- Blue top of the black tail of a toy motorcycle, whose tank and fairings are the same blue. No paint is available.
- 200,000 a year, put on by hand while one half of the frame is still off.
- Datum for (back, up) in mm: front axle and floor.
- Frame deck under it: (112.3, 82), (114.6, 82.2), (116, 85), (123, 87.4), (141.3, 88.7).
- The frame's half width at the deck is about 13 at 115 back, 10 at 126 and 6.5 at 139. The cover shouldn't overhang it.
- The seat ends at 112.3 back, about 83.5 high.
- Behind 141.3 back the frame rises again, to about 91 high.
- On the middle plane the closed frame leaves a slot 7.4 long and 1.6 wide, with a 2 mm peg across it at (124, 80.5).
- Load: a child's pull or knock of 15 N from any side.

This cover is low, only 2 to 4 mm above the deck, so there is no height in it for a screw boss. The frame's peg does the holding instead. A tab 1.3 mm thick reaches down past the peg to 77.5 mm, and its 2.2 mm eye is slipped over the peg before the other half closes the frame. A 15 N pull above the peg puts about 3 MPa of shear on the 1.9 mm of tab below the eye. At the back end the same pull levers the cover over its front rim, 28 mm against 11, and makes that about 8 MPa, which ABS still bears.

The rim follows the stepped deck. The step at the front, from 82 to 85 mm up, stops the cover from sliding backward, and the tab in its slot helps.

Blue ABS brings the colour with it. The shell is 1.5 mm thick, open below and drawn upward, with a side pin for the eye. Its sides narrow toward the back and stay inside the frame's edge, so no lip overhangs for a finger to catch. The front face stands 0.3 mm behind the seat.

The part in FreeCAD (millimetres):

```python
"""Tail cover. X runs back from the front axle, Y up from the floor and Z out to the left of the middle plane."""

import math
import FreeCAD as App
import Part
from FreeCAD import Vector

WALL = 1.5
DRAFT = math.tan(math.radians(1))
RUN = 0.2
FAR = 30  # beyond the cover's sides
PEG_D = 2
TAB_W = 7
TAB_T = 1.4
TAIL_PEGS = [(124, 80.5)]
DECK = [(17, 74.3), (37.5, 74.3), (44, 72.5), (64.5, 73.2), (82, 71.4), (86, 68.5), (96.5, 69.3), (108, 70.8), (111.7, 75), (112.3, 82), (114.6, 82.2), (116, 85), (123, 87.4), (141.3, 88.7), (142.5, 100), (17, 100)]
TAIL = {112.8: (85, (84.3, 7.5), (78, 16)), 119: (89, (88, 7), (80, 16)), 129: (91.2, (90.4, 5.8), (83, 13.5)), 141: (91, (90.4, 3.3), (85, 8.3))}


def inset(points, by):
    """The outline with each side moved in."""
    sides = [(b - a).normalize() for a, b in zip(points[-1:] + points, points + points[:1])]
    return [p + Vector(0, 0, by).cross(u + v) / (1 + u.dot(v)) for p, u, v in zip(points, sides, sides[1:])]


def ring(points, corner):
    """A closed wire through the points, rounded at the corners."""
    def toward(p, q):
        return p + (q - p) * min(corner / (q - p).Length, 0.45)

    bends = [(toward(b, a), b, toward(b, c)) for a, b, c in zip(points[-1:] + points, points, points[1:] + points[:1])]
    edges = []
    for a, b in zip(bends, bends[1:] + bends[:1]):
        curve = Part.BezierCurve()
        curve.setPoles(list(a))
        edges += [curve.toShape(), Part.LineSegment(a[2], b[0]).toShape()]
    return Part.Wire(edges)


def even(rows, count=14):
    """Sections at even steps, on smooth curves through the given ones."""
    xs, given, out = list(rows), list(rows.values()), {}
    rates = [[(q - p) / (b - a) for p, q in zip(rows[a], rows[b])] for a, b in zip(xs, xs[1:])]
    slopes = [[(p + q) / 2 for p, q in zip(a, b)] for a, b in zip(rates[:1] + rates, rates + rates[-1:])]
    for i in range(count + 1):
        x = xs[0] + (xs[-1] - xs[0]) * i / count
        k = max(j for j in range(len(xs) - 1) if xs[j] <= x)
        step = xs[k + 1] - xs[k]
        t = (x - xs[k]) / step
        out[x] = [
            a + (b - a) * (t * t * (3 - 2 * t)) + (p * (1 - t) - q * t) * (step * t * (1 - t))
            for a, b, p, q in zip(given[k], given[k + 1], slopes[k], slopes[k + 1])
        ]
    return out


def hull(rows, corner, wall=0, lean=0):
    """A body lofted along X through sections of (height, width); its ends lean in. With wall, the room inside it."""
    rows = even({x: [Vector(*p) for p in row] for x, row in rows.items()})
    xs, sections, rings = list(rows), list(rows.values()), []
    for k, section in enumerate(sections):
        a, b, end = max(k - 1, 0), min(k + 1, len(xs) - 1), (k == 0) - (k == len(xs) - 1)
        steep = [
            math.hypot(1, (q - p).dot((n - s).normalize()) / (xs[b] - xs[a]))
            for p, q, s, n in zip(sections[a], sections[b], section, inset(section, 1))
        ]
        points = [s + (n - s) * min(f, 1.8) for s, n, f in zip(section, inset(section, wall), steep)]
        rings.append(ring([Vector(xs[k] + end * (wall + (p.x - section[0].x) * lean), p.x, p.y) for p in points], corner))
    return Part.makeLoft(rings, True, False, False, 8)


def tab(x, y):
    """A tab that hangs from the cover; its eye is cut later."""
    length, thick, depth = TAB_W - 0.4, TAB_T - 0.1, 35
    spread = DRAFT * depth  # both sides together
    ends = []
    for height, extra in [(y - 3, 0), (y - 3 + depth, spread)]:
        dx, dz = (length + extra) / 2, (thick + extra) / 2
        corners = [(-dx, -dz), (-dx, dz), (dx, dz), (dx, -dz), (-dx, -dz)]
        ends.append(Part.makePolygon([Vector(x + u, height, w) for u, w in corners]))
    return Part.makeLoft(ends, True, True)


def body(wall):
    sections = {}
    for x, (top, *side) in TAIL.items():
        side = [*side, (55, side[-1][1] + 2)]
        sections[x] = [(top, 0), *side, *((y, -z) for y, z in side[::-1])]
    return hull(sections, 2, wall, 0.06)


outline = Part.makePolygon([Vector(x, y, -FAR) for x, y in DECK + DECK[:1]])
across = Part.Face(outline).extrude(Vector(0, 0, 2 * FAR))
result = body(0).common(across).cut(body(WALL))

for x, y in TAIL_PEGS:
    eye = Part.makeCylinder((PEG_D + RUN) / 2, 4, Vector(x, y, -2))
    result = result.fuse(tab(x, y).common(body(WALL / 2)).cut(eye))

Part.show(result)
```
